A rover's deck carries a camera at each side, looking straight out and 10 to 15° upward. Design the housing; the same part should serve left and right.

Datum: the outer edge of the deck's flat top, at the housing's middle. From there the deck bevels 5 mm out and 6 mm down to its lower edge, where the body's vertical wall takes over. The deck lifts off that wall with the housings on it. Two M2.5 screws come up through the 6 mm deck, 6 mm inboard of the edge and 11.5 mm to each side of the middle. The lead comes up through a slot 14 mm long and 9 mm wide, centred 8 mm inboard.

The camera body is 12 x 12 x 8 mm, with a lens 6 mm across and 2 mm long. The lens should stand well outside the wall. There is dust and full sun, and no load but the camera's own few grams. Four a year.

One part for both sides means it must be symmetrical about its own middle; then the second is the first turned half round. I make it a 34 mm wide wedge that sits on the deck, wraps the bevel and reaches out to a slanted lens face. The face centre stands 34 mm outboard of the datum and 8.5 mm above it, and the slant aims the lens 12.5° upward.

The camera cannot come in from the front without a cover and a seam for dust. So a 12.6 mm square pocket runs back from the lens to an opening in the underside, 19 mm long, over the lead slot. The camera goes in there and slides outward until it meets the 2 mm front wall. The pocket falls inward and has no catch, so the camera must be bonded: a thin ring of neutral-cure silicone, put on its front round the lens before it goes in, holds it and closes the 0.3 mm gap round the lens to dust.

That bent passage suits sintering and not milling, so the part is PA12, painted silver. Two M2.5 inserts in the foot take the screws from below, with 3.4 mm of nylon between each hole and the pocket.

The model, in CadQuery:

```python
"""Side camera housing. x points outboard and z up; the brief's datum lies at x = 70, y = 0, z = 322."""

import cadquery as cq

INSERT_LENGTH = {2.5: 4, 3: 5}

DECK_Z = 322
DECK_HALF = 70
SEAM_Z = 316
CABIN_HALF = 75
SEAM_GROOVE = (0.8, 0.4)  # width and depth of the ornamental lines on the roof
CAMERA_SIDE = 12
LENS_D = 6
LENS_LENGTH = 2
CAMERA_PLAY = 0.6
EAR_WIDTH = 34
EAR_TIP = (101, 344)
EAR_CHIN = (107, 317)
EAR_OUTLINE = [(46, DECK_Z), (46, DECK_Z + 1.2), EAR_TIP, EAR_CHIN, (102, 308), (CABIN_HALF + 0.3, 300), (CABIN_HALF + 0.3, SEAM_Z), (CABIN_HALF, SEAM_Z), (DECK_HALF, DECK_Z)]
EAR_LENS = cq.Plane(((EAR_TIP[0] + EAR_CHIN[0]) / 2, 0, (EAR_TIP[1] + EAR_CHIN[1]) / 2), (0, 1, 0), (EAR_TIP[1] - EAR_CHIN[1], 0, EAR_CHIN[0] - EAR_TIP[0]))
EAR_ROOF = cq.Plane((EAR_TIP[0], 0, EAR_TIP[1]), (0, 1, 0), (EAR_OUTLINE[1][1] - EAR_TIP[1], 0, EAR_TIP[0] - EAR_OUTLINE[1][0]))
EAR_SEAMS = [((11, 3), (11, 34))]
EAR_INSERTS = [(64, -11.5), (64, 11.5)]
INSERT_SIZE = 2.5


def prism(plane, corners, half):
    """An outline extruded to both sides of its plane."""
    return cq.Workplane(plane).polyline(corners).close().extrude(half, both=True)


def seams(face, lines):
    """Shallow grooves along lines on a face, and their mirror images."""
    width, depth = SEAM_GROOVE
    grooves = cq.Workplane(face)
    for (x, start), (_, end) in lines:
        middle = (start + end) / 2
        grooves = grooves.pushPoints([(x, middle), (-x, middle)]).slot2D(end - start + width, width, 90)
    return grooves.extrude(depth, both=True)


pocket = (CAMERA_SIDE + CAMERA_PLAY) / 2

lens_bore = cq.Workplane(EAR_LENS).circle((LENS_D + CAMERA_PLAY) / 2).extrude(-LENS_LENGTH)
camera_pocket = (
    cq.Workplane(EAR_LENS)
    .workplane(offset=-LENS_LENGTH)
    .rect(2 * pocket, 2 * pocket)
    .extrude(-41)
)
cable_pocket = prism("XZ", [(55, SEAM_Z - 2), (55, DECK_Z + 2.5), (CABIN_HALF - 2, DECK_Z + 7.5), (CABIN_HALF - 2, SEAM_Z - 2)], pocket)
insert_holes = (
    cq.Workplane("XY", origin=(0, 0, DECK_Z))
    .pushPoints(EAR_INSERTS)
    .circle((INSERT_SIZE + 1) / 2)
    .extrude(INSERT_LENGTH[INSERT_SIZE] + 1.5)
)

ear = (
    prism("XZ", EAR_OUTLINE, EAR_WIDTH / 2)
    .edges()
    .filter(lambda e: e.Center().x > CABIN_HALF + 5 or e.Center().z > DECK_Z + 5)
    .chamfer(0.8)
    .cut(seams(EAR_ROOF, EAR_SEAMS))
    .cut(lens_bore)
    .cut(camera_pocket)
    .cut(cable_pocket)
    .cut(insert_holes)
)

result = ear
```
